On a hollow drive shaft, 65 mm in diameter, a ball bearing and a gear wheel must stay 68 mm apart. The bearing is a 6013; its inner ring measures about 76 mm over the shoulder, and its seal begins just outside that. The wheel's hub is 89 mm across. A retaining ring behind the wheel closes the stack.

The gears are straight-toothed, so hardly any thrust arises. The parts turn together at up to 1,440 rpm, in grease. The piece has to slide over the shaft by hand when the gearbox is built or repaired. The wheel's two keys stand 2.5 mm proud of the shaft; they go in after the piece and come out before it. One per arm, 400 a year.

With almost no thrust, this is a matter of length and squareness, and a plain ring is enough. Drawn C45 tube needs only boring, facing to 68 mm and chamfering.

The outside is 73 mm. That bears on the bearing's inner ring and stays 1.5 mm inside its shoulder, so it cannot rub on the standing seal. The bore is 65.3 mm: 0.3 mm over the shaft, which lets it slide on by hand and leaves the centring to the bearing and the wheel.

The wall is then nearly 4 mm, stiff enough to keep its shape in handling. Chamfers of 0.8 mm clear any burr and still leave about 2 mm of flat face at each end.

CAD program (FreeCAD, mm):

```python
"""J4 spacer."""

import FreeCAD as App
import Part
from FreeCAD import Vector

LEAD = 0.8
J4_BEARING = (65, 100, 18)
J4_HUB = -92  # back of the wheel's hub, from the bearing's face on the wheel's side
HUB_L = 24
J4_SHOULDER = 73.025

length = -J4_HUB - HUB_L
bore = J4_BEARING[0] + 0.3

outside = Part.makeCylinder(J4_SHOULDER / 2, length)
inside = Part.makeCylinder(bore / 2, length)
spacer = outside.cut(inside)

# a chamfer on every corner
rims = [e for e in spacer.Edges if isinstance(e.Curve, Part.Circle)]
result = spacer.makeChamfer(LEAD, rims)

Part.show(result)
```
